Inside a relief valve in an oil tank, a loose guide passes a spring's force to a 3 mm steel ball, keeps the ball central and limits its lift to 1.5 mm. Heights count from the centre of the shut ball: the guide slides in a 10.2 mm bore, a 3 mm oil outlet in the bore's wall spans -0.8 to 2.2 mm and must stay open, and the spring, 5.9 mm inside and 9.5 mm outside, stands between 5.2 mm and the end of a setting screw at 25.7 mm. The spring gives 127 N with the valve shut and 177 N at full lift; 300 guides are needed a year.

Three diameters do the three jobs, and all are turned from C45 in one piece. The 10 mm collar slides in the bore with 0.2 mm play and carries the spring. Its load is small: 177 N over π × 6 × 2 mm is 5 MPa in shear.

Below it, a 6 mm nose, 2.5 mm long, holds the collar's underside at 3.2 mm, so the outlet stays 1 mm clear of it even with the valve shut. The nose has a 90° cone, 2.8 mm wide. The ball touches it on a 2.1 mm circle and centres itself.

Above the collar, a 5.5 mm stem runs up inside the spring and keeps it straight. It ends 1.5 mm below the setting screw and meets it at full lift, so the stem and not the spring's coils ends the movement. The guide is 23.5 mm long in all.

The part in OpenSCAD (millimetres):

```openscad
// Relief guide, nose down. z = 0 is the nose's lower end, 0.7 mm above the centre of the shut ball.

$fn = 96;

EDGE = 0.5; // chamfer
GUIDE_D = 10;
GUIDE_T = 4.5;
GUIDE_NOSE_D = 6;
GUIDE_NOSE_L = 2.5;
GUIDE_CUP_D = 2.8;
GUIDE_STEM_D = 5.5;
RELIEF_FITTED = 20.5; // the spring's length at which the valve opens at 40.5 MPa
RELIEF_LIFT = 1.5;

top = GUIDE_T + RELIEF_FITTED - RELIEF_LIFT;

// A turned shape, from corners [diameter, z].
module turned(corners) {
    rotate_extrude()
        polygon([for (c = corners) [c[0] / 2, c[1]]]);
}

module guide() {
    turned([
        // cup, a cone of 90 degrees
        [0, GUIDE_CUP_D / 2],
        [GUIDE_CUP_D, 0],
        // nose
        [GUIDE_NOSE_D - 2 * EDGE, 0],
        [GUIDE_NOSE_D, EDGE],
        [GUIDE_NOSE_D, GUIDE_NOSE_L],
        // collar
        [GUIDE_D, GUIDE_NOSE_L],
        [GUIDE_D, GUIDE_T],
        // stem
        [GUIDE_STEM_D, GUIDE_T],
        [GUIDE_STEM_D, top - EDGE],
        [GUIDE_STEM_D - 2 * EDGE, top],
        [0, top]
    ]);
}

guide();
```
